Each LED of a light panel needs its own lens, held centred and at the right height. Design the piece that does this. Heights count from the circuit board.

- LED: round body 8 mm across, with leads reaching 14.5 mm across and staying below 1.5 mm.
- Lens: clear acrylic, 20 mm across. Its flat shoulder, between diameters 18.2 and 20, must sit at 9.5 mm. Its rim is 3.5 mm high, and its cone reaches down to 2.9 mm, where it is 8.2 mm wide.
- The piece is pushed over the LED by hand and bonded to the board. The lens goes in afterwards from the front, without tools, and must stay in.
- A steel face lies at 14 mm and must not press on the piece.
- Posts up to 7.5 mm across stand 16 mm from the LED's centre.
- The board runs near 60 °C.
- 960,000 a year.

At 960,000 a year this is an injection moulding, and it should need no side actions. Polycarbonate stands the 60 °C board and is tough enough for snap fingers.

The piece is a cup, 23 mm across and 13.8 mm high, so it clears the face by 0.2 mm and the posts by about 1 mm. A 1.2 mm web, 1.6 mm above the board, passes over the leads. Its 8.1 mm hole centres on the LED body and has a 45° lead-in underneath.

Three ribs end at 9.5 mm and set the lens height. Three fingers, 3 mm wide and freed by slits 11 mm deep, snap over the rim with barbs. Each is 1.1 mm thick, with its barb 10.2 mm above its root, and bends about 0.4 mm, a strain of roughly 1.5 x 1.1 x 0.4 / 10.2² = 0.6%, which polycarbonate takes easily.

A window through the web below each barb lets the mould form its underside in a straight pull. The walls have 1° of draft.

CAD program (OpenSCAD, mm):

```openscad
// Lens holder. A cup whose web is pushed over the emitter's body, above its leads. Three fingers hold the lens down on three ribs.

$fn = 96;
eps = 0.01;

STAND_H = 14;
LED_BODY = 8;  // 3 W emitter
LED_PLAY = 0.1;
LENS_D = 20;
LENS_SEAT = 9.5;
LENS_RIM = 3.5;
LENS_NECK = 18.2;
HOLDER_D = 23;
HOLDER_BORE = 20.3;
HOLDER_H = STAND_H - 0.2;
HOLDER_WEB = 1.6;
HOLDER_WEB_T = 1.2;
HOLDER_LEAD = 0.5;
HOLDER_RIB = 1.2;
DRAFT = 1;
FINGERS = 3;  // they snap over the lens
FINGER_W = 3;
FINGER_SLIT = 1.2;
BARB = 0.4;
WINDOW = [1.8, 4];
SLOPE = tan(DRAFT);
FILLET = 0.4;

floor = HOLDER_WEB + HOLDER_WEB_T;
front = LENS_SEAT + LENS_RIM;
tip = LENS_D / 2 - BARB;

function arc(centre, r, from, to, steps = 12) =
    [for (i = [0:steps])
        let (a = from + (to - from) * i / steps)
        centre + r * [cos(a), sin(a)]];

// a block of the given size at height start, narrowing towards end;
// it reaches eps beyond start
module drafted(size, start, end) {
    way = sign(end - start);
    levels = way > 0 ? [start - eps, end] : [end, start + eps];
    polyhedron(
        points = [
            for (z = levels, c = [[-1, -1], [1, -1], [1, 1], [-1, 1]])
                let (inset = way * (z - start) * SLOPE)
                [c.x * (size.x / 2 - inset), c.y * (size.y / 2 - inset), z]
        ],
        faces = [
            [0, 1, 2, 3], [4, 5, 1, 0], [7, 6, 5, 4],
            [5, 6, 2, 1], [6, 7, 3, 2], [7, 4, 0, 3]
        ]
    );
}

module around(start) {
    for (i = [0:FINGERS - 1])
        rotate(start + i * 360 / FINGERS) children();
}

// The mould reaches each barb's underside through the web.
module holder_window() {
    growth = 2 * front * SLOPE;
    translate([(HOLDER_BORE - WINDOW[0]) / 2, 0, 0])
        drafted([WINDOW[0] + growth, WINDOW[1] + growth], 0, front);
}

module barb() {
    rotate([90, 0, 0])
        linear_extrude(FINGER_W - 0.2, center = true)
            polygon([
                [tip, front],
                [tip + 1, front],
                [tip + 1, HOLDER_H],
                [tip + 0.4, HOLDER_H],
                [tip, front + 0.3]
            ]);
}

// the cup, with the emitter's countersunk hole in its web
module cup() {
    hole_r = (LED_BODY + LED_PLAY) / 2;
    sink_r = LED_BODY / 2 + HOLDER_LEAD;
    floor_r = HOLDER_BORE / 2 - (HOLDER_H - floor) * SLOPE;

    // where the web meets the wall, above and below
    below = arc([LENS_D / 2 - FILLET, HOLDER_WEB - FILLET], FILLET, 90, 0);
    above = arc(
        [floor_r + FILLET * SLOPE - FILLET / cos(DRAFT), floor + FILLET],
        FILLET, -DRAFT, -90
    );

    rotate_extrude()
        polygon(concat(
            [
                [hole_r, floor],
                [hole_r, HOLDER_WEB + sink_r - hole_r],
                [sink_r, HOLDER_WEB]
            ],
            below,
            [
                [LENS_D / 2, 0],
                [HOLDER_D / 2, 0],
                [HOLDER_D / 2 - HOLDER_H * SLOPE, HOLDER_H],
                [HOLDER_BORE / 2, HOLDER_H]
            ],
            above
        ));
}

module rib() {
    translate([LENS_NECK / 2 + 1, 0, 0])
        drafted([1.8, HOLDER_RIB], floor, LENS_SEAT);
}

module slits() {
    for (side = [-1, 1])
        translate([HOLDER_BORE / 2, side * (FINGER_W + FINGER_SLIT) / 2, 0])
            drafted([4, FINGER_SLIT], HOLDER_H, floor);
}

module holder() {
    difference() {
        union() {
            cup();
            around(0) rib();
        }
        around(180) {
            holder_window();
            slits();
        }
    }
    around(180) barb();
}

holder();
```
